This housing joins a robot's telescoping forearm to its wrist and holds the wrist's reducer. The datum is the pitch axis, along y; x points to the hand, z up.

- Behind: a flange at x -105, y 32 to 142, z ±68, with M6 screws at y 46, 88 and 128, z ±60. A motor's tail passes through its opening, y 66 to 128, z ±41.
- Reducer: 116 across, 41 long, its seat at y 42, with a 90 mm pilot reaching 9 further. Twelve M5 screws on a 104 circle, the first 1 degree below +x; a 5 mm dowel on the same circle, 16 degrees below +x.
- The wrist turns past the face at y 32.
- A cover closes the side at y 138.
- Blows limited to 390 N m by a clutch. Rain. 40 a year.

The reducer goes in from the side and its output leaves on the other, so the housing is a tub open toward the cover. I mill it from a 6061 block: the inside from the open face, then the back with the 90 mm pilot bore. A weldment would need the same machining after it had warped.

Inside it is 120 wide, 2 mm clear of the reducer all round. With 8 mm walls that makes a 68 mm radius at the front, the same as the flange's half height, so the outline runs on smoothly.

The floor is 10 mm thick and tapped right through, two diameters for each M5. A 390 N m blow on the 52 mm radius is 7,500 N, or 625 N per screw, which friction between reducer and floor can carry.

The rear wall is 12 mm, with a window 84 high for the motor's tail. Five M4 threads hold the cover.

The model, in build123d:

```python
"""Wrist head."""

import math
from build123d import *

SHOULDER = (184, 709)
COVER_T = 4
UPPER_L = 790
FORE_RIGHT, FORE_LEFT, FORE_WALL = 32, 138, 8
SLIDE_Y = 97
SLIDE_Z = 6
WRIST_X = 525
WORM_PLANE = 14
WRIST_TILT = 16
SHOULDER_ANGLE = 146.7
FOREARM_ANGLE = 34
THREAD = {3: (0.5, 3.4, 5.5, 2.5), 4: (0.7, 4.5, 7, 3), 5: (0.8, 5.5, 8.5, 4), 6: (1, 6.6, 10, 5),
          8: (1.25, 9, 13, 6), 10: (1.5, 11, 16, 8), 12: (1.75, 13.5, 18, 10)}
PIN_TIGHT = 0.02  # holes that must keep an m6 dowel are reamed so much under it
ADD, CUT = Mode.ADD, Mode.SUBTRACT


def polar(r, degrees, centre=(0, 0)):
    return centre[0] + r * math.cos(math.radians(degrees)), centre[1] + r * math.sin(math.radians(degrees))


def circle_of(count, d, start=0, centre=(0, 0)):
    return [polar(d / 2, start + 360 * k / count, centre) for k in range(count)]


def grid(us, vs):
    return [(u, v) for u in us for v in vs]


def tangent(a, b):
    """The straight run from circle a to circle b, (u, v, r) each: its ends, and the angle of its outward normal."""
    normal = math.degrees(math.atan2(b[1] - a[1], b[0] - a[0]) - math.acos((a[2] - b[2]) / math.dist(a[:2], b[:2])))
    return polar(a[2], normal, a), polar(b[2], normal, b), normal


def edges_round(circles, closed=True):
    """Lines and arcs that run anticlockwise round circles; a negative radius is a hollow, 0 a sharp corner."""
    runs = [tangent(a, b) for a, b in zip(circles, circles[1:] + circles[:closed])]
    edges = []
    for k, (start, end, normal) in enumerate(runs):
        circle = circles[k]
        turn = (normal - runs[k - 1][2]) % 360 - 360 * (circle[2] < 0)
        if circle[2] and (k or closed) and 0.01 < abs(turn) < 359.99:
            edges.append(Edge.make_three_point_arc(runs[k - 1][1], polar(circle[2], normal - turn / 2, circle), start))
        if math.dist(start, end) > 1e-4:
            edges.append(Edge.make_line(start, end))
    return edges


def around(*circles):
    return Face(Wire(edges_round(list(circles))))


def corner_circles(points):
    """The circles that round the corners (u, v, r) of an anticlockwise polygon."""
    circles = []
    for before, p, after in zip(points[-1:] + points, points, points[1:] + points[:1]):
        if len(p) == 2:
            circles.append((*p, 0))
            continue
        a, b = ((Vector(*q[:2]) - Vector(*p[:2])).normalized() for q in (before, after))
        centre = Vector(*p[:2]) + (a + b) * (p[2] / abs(a.cross(b).Z))
        circles.append((centre.X, centre.Y, math.copysign(p[2], b.cross(a).Z)))
    return circles


def outline(*points):
    return around(*corner_circles(list(points)))


def rect(u0, u1, v0, v1, r=0):
    return outline(*[(*p, r) if r else p for p in ((u0, v0), (u1, v0), (u1, v1), (u0, v1))])


def disc(d, centre=(0, 0)):
    return Face(Wire.make_circle(d / 2, Plane((*centre, 0))))


def prism(axis, face, low, high, mode=ADD):
    """Extrudes an outline along x (drawn in y, z), y (drawn in x, z) or z (drawn in x, y)."""
    plane = {"x": Plane.YZ.offset(low), "y": Plane.XZ.offset(-high), "z": Plane.XY.offset(low)}[axis]
    extrude(plane * face, high - low, dir=plane.z_dir, mode=mode)


def block(x0, x1, y0, y1, z0, z1, mode=ADD):
    prism("z", rect(x0, x1, y0, y1), z0, z1, mode)


def pegs(places, d, low, high, mode=ADD):
    """A cylinder at each place, along its z."""
    add([at * Solid.make_cylinder(d / 2, high - low, Plane.XY.offset(low)) for at in places], mode=mode)


def drill(places, d, depth, under=0):
    pegs(places, d, -under - depth, -under, CUT)


def tap(places, m, under, depth):
    """Blind tapped holes that begin so far under the screws' heads; the core hole runs on two pitches."""
    core = round(m - THREAD[m][0] + 0.01, 1)
    drill(places, m, depth, under)
    drill(places, core, depth + 2 * THREAD[m][0], under)
    point = Plane((0, 0, -under - depth - 2 * THREAD[m][0]), z_dir=(0, 0, -1))
    add([at * Solid.make_cone(core / 2, 0, 0.3 * core, point) for at in places], mode=CUT)


def tap_through(places, m, under, depth):
    drill(places, m, depth, under)


def on(face, level, points):
    """Places on a plane such as "+z" or "-y", each with its z pointing out of that plane."""
    axis = "xyz".index(face[1])
    normal = [(1 if face[0] == "+" else -1) * (k == axis) for k in range(3)]
    x_dir = (0, 1, 0) if axis == 0 else (1, 0, 0)
    return [Plane((*p[:axis], level, *p[axis:]), x_dir, normal).location for p in points]


def within(frames, places):
    frames, places = ([v] if isinstance(v, Location) else v for v in (frames, places))
    return [frame * at for frame in frames for at in places]


UPPER = Pos(SHOULDER[0], 0, SHOULDER[1]) * Rot(0, -SHOULDER_ANGLE, 0)
FOREARM = UPPER * Pos(UPPER_L, 0, 0) * Rot(0, SHOULDER_ANGLE - FOREARM_ANGLE, 0)
HEAD = FOREARM * Pos(WRIST_X, 0, SLIDE_Z)
WRIST_FACE = SLIDE_Y - WORM_PLANE
WRIST_STAGE = HEAD * on("+y", WRIST_FACE, [(0, 0)])[0] * Rot(0, 0, WRIST_TILT)
WRIST_PILOT = 90
WRIST_REDUCER_L = 41
WRIST_REDUCER_PC = 104
REDUCER_SUNK = 5.5
REDUCER_DOWEL_D = 5
WRIST_REDUCER_SCREWS = on("+z", -REDUCER_SUNK, circle_of(12, WRIST_REDUCER_PC, 15))
WRIST_DOWEL = on("+z", -WRIST_REDUCER_L, [(WRIST_REDUCER_PC / 2, 0)])
FLANGE_X, HEAD_REAR, HEAD_HALF = 408, 420 - WRIST_X, 68
FLANGE_SCREWS = on("-x", FLANGE_X, grid((46, 88, 128), (SLIDE_Z - 60, SLIDE_Z + 60)))
HEAD_LINE = [(HEAD_REAR, -HEAD_HALF, 0), (0, 0, HEAD_HALF), (HEAD_REAR, HEAD_HALF, 0)]
HEAD_COVER_SCREWS = on("+y", FORE_LEFT + COVER_T, grid((-75, -5), (4 - HEAD_HALF, HEAD_HALF - 4)) + [(HEAD_HALF - 4, 0)])
HEAD_FLOOR = WRIST_FACE - WRIST_REDUCER_L

inner = HEAD_HALF - FORE_WALL
with BuildPart() as p:
    prism("y", around(*HEAD_LINE), FORE_RIGHT, FORE_LEFT)
    prism("y", around((HEAD_REAR + 22.5, 10.5 - inner, 10.5), (0, 0, inner), (HEAD_REAR + 22.5, inner - 10.5, 10.5)), HEAD_FLOOR, FORE_LEFT, CUT)
    block(HEAD_REAR, HEAD_REAR + 25, SLIDE_Y - 31, FORE_LEFT, -42, 42, CUT)  # the motor's tail passes here
    prism("y", disc(WRIST_PILOT), FORE_RIGHT, HEAD_FLOOR, CUT)
    tap_through(within(HEAD.inverse() * WRIST_STAGE, WRIST_REDUCER_SCREWS), 5, WRIST_REDUCER_L - REDUCER_SUNK, HEAD_FLOOR - FORE_RIGHT)
    drill(within(HEAD.inverse() * WRIST_STAGE, WRIST_DOWEL), REDUCER_DOWEL_D - PIN_TIGHT, HEAD_FLOOR - FORE_RIGHT)
    tap(within(HEAD.inverse() * FOREARM, FLANGE_SCREWS), 6, 12, 10)
    tap(HEAD_COVER_SCREWS, 4, COVER_T, 9.5)

result = p.part
```
